- Spacer on the top pin of a toggle press; it keeps two swinging links apart.
- Pin: ground to Ø19.96, fixed in the frame.
- Links: inner faces 30.8 mm apart, centred on the press. Each has a bronze bush, 20 x 24 mm, flush with its faces.
- Play wanted: about 0.2 mm at each end.
- Room: the end of another link passes 22 mm from the pin's axis.
- Load: only the links' slight sideways drift. The 25 kN of the press goes from links to pin directly.
- Motion: the links rock through 29°.
- Grease from the bushes reaches it. One per press, 300 a year.

Nothing presses on this piece except links that drift sideways, so strength does not choose the material. Free-cutting steel turns quickly, and the sleeve comes off the bar in one simple shape, then is blackened.

It is 30.4 mm long, which leaves 0.2 mm at each link. The bore is 20 mm and slides over the ground pin.

The outside is 26 mm. After the 0.5 mm chamfers, its end faces reach a diameter of 25 mm. They cover most of the bush's end and lap the link round it, so the sleeve also keeps the bush from creeping inward. At a radius of 13 mm it stays 9 mm clear of the passing link.

The part in FreeCAD (millimetres):

```python
"""Top sleeve. Keeps the two toggle links apart on the top pin."""

import FreeCAD as App
import Part
from FreeCAD import Vector

END_PLAY = 0.2
EDGE = 0.5
LINK_T = 10
TOGGLE_PIN_D = 20
LOWER_LINK_X = LINK_T / 2 + END_PLAY
UPPER_LINK_X = LOWER_LINK_X + LINK_T + END_PLAY
SLEEVE_D = 26

length = 2 * (UPPER_LINK_X - END_PLAY)
base = Vector(0, 0, -length / 2)

sleeve = Part.makeCylinder(SLEEVE_D / 2, length, base)
sleeve = sleeve.cut(Part.makeCylinder(TOGGLE_PIN_D / 2, length, base))
rims = [e for e in sleeve.Edges if isinstance(e.Curve, Part.Circle)]
sleeve = sleeve.makeChamfer(EDGE, rims)

result = sleeve
Part.show(result)
```
